Final gear and shaft of a model car's steering servo. Datum: its lower end, on the axis; z up.

- Drive: pinion, 11 teeth, module 0.5, 20 degrees, shift +0.4, 11 mm away, z = 1.75 to 6.15. The ratio is 3:1.
- Bearings 6 x 10 x 3 mm: the lower from z = -0.15, on a fixed stub inside this part; the upper from z = 8.9, on the shaft.
- O-ring 6 x 0.8 mm on the shaft at z = 12.6.
- Horn: 23-tooth spline, 5.9 mm across, z = 13.8 to 17.3; M3 screw, 6 mm deep.
- Sensor drive: keyed plastic insert, 5.08 mm across, 2.2 mm long, from z = 3.2; key 1.1 mm wide, to radius 3.
- Fixed nylon stops outside radius 5.2, from z = 6.15 up, allow 95 degrees a side.
- A gear above z = 6.15 comes within 3.76 mm of the axis.
- 2.16 N m; 216 N sideways at the horn.
- Wet; 20,000 a year.

Spline, stop lug and keyed pocket would each need their own cutting operation on a turned blank. At 20,000 a year, metal injection moulding forms them together. The 33 teeth are hobbed and both bearing seats ground, because these need closer sizes.

The steel is 16MnCr5, case-hardened for 262 N on teeth 4 mm wide. Electroless nickel protects spline, thread and O-ring track from rust. It copies the surface beneath it, so the shaft is ground on past the upper bearing, to z = 13.3, to give the O-ring a smooth track.

The lower bearing sits in a recess inside the hub, partly within the height of the teeth, which saves height. Above the wheel the neck is 6.8 mm across: a shoulder for the upper bearing, yet 0.3 mm clear of the passing gear.

The spline is the thinnest section. With a 5.2 mm root and the M3 hole inside, 2,160 N mm / 24.5 mm³ gives 88 MPa in torsion.

The lug is 2 mm wide with flat flanks, so it meets the nylon stops over an area and does not dent them.

The model, in CadQuery:

```python
"""Output gear."""

from math import acos, cos, pi, radians, sin, tan
import cadquery as cq

BASE_H, MIDDLE_H, COVER_H = 5, 22.3, 17.5
DRAFT = 0.6
LEAD_IN = 0.3
GLAND_H = 0.45
SEAM_GAP = 0.15
SEAT_H = 0.4
RING_ROOM_H = 1.1
DECK_H = 2.6
STAGES = [(0.3, 10, 44), (0.3, 13, 47), (0.4, 10, 35), (0.5, 11, 33)]  # module, pinion, wheel, from the motor on
WHEEL_FACE = [1, 1.4, 2.4, 4]
PRESSURE_ANGLE, SHIFT = 20, 0.4
BACKLASH = {0.3: 0.05, 0.4: 0.03, 0.5: 0.06}  # of a mesh by its module, half off each gear, before hardening and the output gear's plating
END_PLAY = 0.1
RUN_GAP = 0.05
STACK_GAP = 0.5  # between gears that pass over each other; their end play takes half of it at most
SPLINE_TEETH, SPLINE_D, SPLINE_L, SPLINE_TOP = 23, 5.9, 3.5, 48.7
SPLINE_ROOT_D, SPLINE_LAND, SPLINE_CHAMFER = 5.2, 0.12, 0.2
HORN_SCREW, HORN_THREAD_L, HORN_DRILL_D, HORN_DRILL_L = 3, 6, 2.5, 7.5  # M3
HUB_D, NECK_D, NECK_R, OUTPUT_PLAY = 13, 6.8, 0.5, 0.15
JOURNAL_PLAY, JOURNAL_LEAD_IN = 0.015, 0.5  # on journal and bearing seat before plating, which leaves 0.005
INSERT_D = 5
INSERT_L = 2.2
KEY_W = 1.2
KEY_R = 3.1
LUG_W = 2
LUG_R = 7.2
LUG_H = 2.7
BEARING_BORE = 6
BEARING_D = 10
BEARING_W = 3
RELIEF_D = 8.8
RELIEF_H = 0.2
LIP_T = 0.6  # cover over the O-ring
MIDDLE_Z = BASE_H + SEAM_GAP
DECK_Z = MIDDLE_Z + MIDDLE_H - SEAT_H
COVER_Z = DECK_Z + GLAND_H
RING_ROOM_Z = COVER_Z + COVER_H - LIP_T - RING_ROOM_H
UPPER_BEARING_Z = RING_ROOM_Z - BEARING_W
WHEEL_1_Z = DECK_Z + DECK_H + END_PLAY
WHEEL_2_Z = WHEEL_1_Z + WHEEL_FACE[0] + STACK_GAP
PINION_3_Z = WHEEL_2_Z + WHEEL_FACE[1] + STACK_GAP
LOWER_BEARING_Z = WHEEL_2_Z
OUTPUT_Z = LOWER_BEARING_Z + OUTPUT_PLAY
OUTPUT_WHEEL_Z = PINION_3_Z - OUTPUT_Z
OUTPUT_L = SPLINE_TOP - OUTPUT_Z
INSERT_Z = OUTPUT_Z + BEARING_W + RELIEF_H


def widening(height, angle=DRAFT):
    """What a drafted face gains a side over that height."""
    return height * tan(radians(angle))


def tip_diameter(module, teeth, shift):
    return module * (teeth + 2 + 2 * shift)


def toothed_ring(module, teeth, shift, bore, face):
    """Involute teeth, 2.25 modules deep, one of them on +x."""
    pitch_r, tip_r = module * teeth / 2, tip_diameter(module, teeth, shift) / 2
    base_r, root_r = pitch_r * cos(radians(PRESSURE_ANGLE)), tip_r - 2.25 * module
    thickness = module * (pi / 2 + 2 * shift * tan(radians(PRESSURE_ANGLE))) - BACKLASH[module] / 2
    foot_r = root_r + 0.3 * module

    def involute(r):
        return tan(acos(base_r / r)) - acos(base_r / r)

    def flank(r, side):
        half_gap = pi / teeth - thickness / (2 * pitch_r) - involute(pitch_r) + involute(max(r, base_r))
        return r * cos(half_gap), side * r * sin(half_gap)

    radii = [foot_r + (tip_r + 0.1 * module - foot_r) * share for share in (0, 0.15, 0.35, 0.65, 1)]
    gap = (
        cq.Workplane("XY")
        .spline([flank(r, -1) for r in radii])
        .lineTo(tip_r + module, 0)
        .lineTo(*flank(radii[-1], 1))
        .spline([flank(r, 1) for r in radii[-2::-1]], includeCurrent=True)
        .threePointArc((root_r, 0), flank(foot_r, -1))
        .close()
        .extrude(face)
        .val()
    )
    gaps = cq.Workplane("XY").polarArray(0, 180 / teeth, 360, teeth).eachpoint(lambda loc: gap.moved(loc))
    return cq.Workplane("XY").circle(tip_r).circle(bore / 2).extrude(face).cut(gaps)


def output_spline():
    """The serrations that take the horn, with their foot on z = 0; below it they run out on the journal's lead-in."""
    half_land = SPLINE_LAND / SPLINE_D
    corners = []
    for k in range(SPLINE_TEETH):
        for share, diameter in ((0, SPLINE_D), (0.5, SPLINE_ROOT_D)):
            for side in (-1, 1):
                angle = 2 * pi * (k + share) / SPLINE_TEETH + side * half_land
                corners.append((diameter / 2 * cos(angle), diameter / 2 * sin(angle)))
    length = SPLINE_L + JOURNAL_LEAD_IN
    top_r = SPLINE_D / 2 - SPLINE_CHAMFER
    chamfer_cone = cq.Solid.makeCone(top_r + length, top_r, length, cq.Vector(0, 0, -JOURNAL_LEAD_IN))
    return (
        cq.Workplane("XY", origin=(0, 0, -JOURNAL_LEAD_IN))
        .polyline(corners)
        .close()
        .extrude(length)
        .intersect(cq.Workplane(obj=chamfer_cone))
    )


def stop_lug():
    """The lug that meets the cover's abutments with its flanks; it stands on z = 0 and points along +x."""
    return (
        cq.Workplane("XY")
        .circle(LUG_R)
        .extrude(LUG_H)
        .intersect(cq.Workplane("XY").box(LUG_R, LUG_W, LUG_H, centered=(False, True, False)))
    )


module, _, teeth = STAGES[3]
wheel_top, neck_l = OUTPUT_WHEEL_Z + WHEEL_FACE[3], UPPER_BEARING_Z - PINION_3_Z - WHEEL_FACE[3]
seat_r = (BEARING_D + JOURNAL_PLAY) / 2
journal_r = (BEARING_BORE - JOURNAL_PLAY) / 2
spline_z = OUTPUT_L - SPLINE_L

gear = (
    cq.Workplane("XZ")
    .polyline([
        (0, BEARING_W + RELIEF_H),
        (RELIEF_D / 2, BEARING_W + RELIEF_H),
        (RELIEF_D / 2, BEARING_W),
        (seat_r, BEARING_W),  # seat of the lower bearing
        (seat_r, LEAD_IN),
        (seat_r + LEAD_IN, 0),
        (HUB_D / 2, 0),
        (HUB_D / 2, wheel_top),
        (NECK_D / 2 + widening(neck_l), wheel_top),
        (NECK_D / 2, wheel_top + neck_l),
        (journal_r, wheel_top + neck_l),
        (journal_r, spline_z - JOURNAL_LEAD_IN),
        (SPLINE_ROOT_D / 2 + RUN_GAP, spline_z),
        (0, spline_z),
    ])
    .close()
    .revolve(360, (0, 0, 0), (0, 1, 0))
    .edges(cq.selectors.BoxSelector(
        (-HUB_D / 3, -HUB_D / 3, wheel_top - 0.1), (HUB_D / 3, HUB_D / 3, wheel_top + 0.1), boundingbox=True
    ))
    .fillet(NECK_R)
)

# pocket for the drive insert
pocket = cq.Workplane("XY", origin=(0, 0, INSERT_Z - OUTPUT_Z))
gear = gear.cut(pocket.circle(INSERT_D / 2).extrude(INSERT_L)).cut(
    pocket.box(KEY_R, KEY_W, INSERT_L, centered=(False, True, False))
)

wheel = toothed_ring(module, teeth, -SHIFT, HUB_D - 2, WHEEL_FACE[3])
gear = (
    gear.union(wheel.translate((0, 0, OUTPUT_WHEEL_Z)))
    .union(stop_lug().translate((0, 0, wheel_top)))
    .union(output_spline().translate((0, 0, spline_z)))
)

drill = (
    cq.Workplane("XZ")
    .polyline([
        (0, OUTPUT_L - HORN_DRILL_L - 0.3 * HORN_DRILL_D),
        (HORN_DRILL_D / 2, OUTPUT_L - HORN_DRILL_L),
        (HORN_DRILL_D / 2, OUTPUT_L),
        (0, OUTPUT_L),
    ])
    .close()
    .revolve(360, (0, 0, 0), (0, 1, 0))
)
gear = (
    gear.faces(">Z")
    .workplane(origin=(0, 0, OUTPUT_L))
    .cskHole(HORN_SCREW, HORN_SCREW + 2 * SPLINE_CHAMFER, 90, HORN_THREAD_L)
    .cut(drill)
)

result = gear
```
